Sheets like this are bonded into the stator of a servo motor. They carry the field of twelve coils, one to a tooth, at up to 200 Hz.

Measured from the centre:
- Frame: aluminium, bore 118 mm (0 to +0.035), shrunk on from 200 °C. It must still grip at 100 °C, with no pin or key.
- Rotor: eight poles, 68.6 mm across, running inside.
- Coils: 18 turns of 1.5 mm wire, laid by a flat needle 3 mm wide that works from the bore. They are wound over saddles 10.6 mm wide, with 0.25 mm film on each flank of the tooth.
- Insulators: one caps each end of a tooth, with a peg 4.3 mm across the tooth by 2.3 mm along the radius, centred at radius 55.2.
- Quantity: 2,088,000 a year.

Over two million sheets a year call for a progressive die. I use M400-50A, 0.5 mm thick, to keep eddy losses down at 200 Hz.

The outside is 118.2 mm. At the limit sizes that leaves 0.15 mm of interference, of which heating to 100 °C takes 0.11. The die must therefore hold 0.015 mm either way. A closed ring does this without joints. The bore of 70 mm leaves the rotor 0.7 mm.

Each tooth is 10 mm wide, which with two films and a little play fits the saddle. With eight poles, the fields of neighbouring teeth are a third of a cycle apart, so at its peak the yoke between them carries 1/√3 of a tooth's peak flux. To run no denser than the tooth it would need 5.8 mm; behind the slots it has 5.3, so there it runs 10% denser and saturates first. The tips widen to 14.8 mm, which spreads the field yet leaves mouths of 4.4 mm for the needle.

The peg's slot, 4.5 by 2.5 mm, sits behind the middle of each tooth, where the flux parts anyway.

The part in build123d (millimetres):

```python
"""Stator lamination."""

import math
from build123d import *

STATOR_BORE = 118
TEETH = 12
SHEET_T = 0.5
SHRINK = 0.2  # the frame goes on at 200 C; with limit sizes it still grips at 130 C, and it runs at 100 C or less
STATOR_D, GAP_D = STATOR_BORE + SHRINK, 70
TOOTH_W, YOKE_AT, NECK_AT, TIP_W, TIP_SLOPE, SLOT_R = 10, 52, 37.6, 14.8, 30, 0.5  # a slot's mouth is 4.4 wide
PEG_AT = 55.2
PEG_L = 4.5
PEG_W = 2.5
SEAM = 180 / TEETH  # angle from the middle of a tooth to the middle of a slot
SLOT_END = YOKE_AT / math.cos(math.radians(SEAM))
TIP_AT = NECK_AT - (TIP_W - TOOTH_W) / 2 * math.tan(math.radians(TIP_SLOPE))


def in_slot(x, y):
    """A point of a tooth's flank, as seen from the slot beside it, which then lies along x."""
    return tuple(Vector(x, y).rotate(Axis.Z, -SEAM))[:2]


SLOT_SIDE = [in_slot(TIP_AT, TIP_W / 2), in_slot(NECK_AT, TOOTH_W / 2), in_slot(YOKE_AT, TOOTH_W / 2)]
SLOT_LINE = [*SLOT_SIDE, (SLOT_END, 0), *[(x, -y) for x, y in SLOT_SIDE[::-1]]]


def slot_outline():
    """A slot, drawn on through its mouth into the bore."""
    mouth = SLOT_SIDE[0][1]
    with BuildSketch() as slot:
        with BuildLine():
            FilletPolyline((GAP_D / 2 - 2, mouth), *SLOT_LINE, (GAP_D / 2 - 2, -mouth), radius=SLOT_R, close=True)
        make_face()
    return slot.sketch


with BuildPart() as sheet:
    with BuildSketch():
        Circle(STATOR_D / 2)
        Circle(GAP_D / 2, mode=Mode.SUBTRACT)
        with PolarLocations(0, TEETH, SEAM):
            add(slot_outline(), mode=Mode.SUBTRACT)
        with PolarLocations(PEG_AT, TEETH):
            SlotOverall(PEG_L, PEG_W, rotation=90, mode=Mode.SUBTRACT)
    extrude(amount=SHEET_T)

result = sheet.part
```
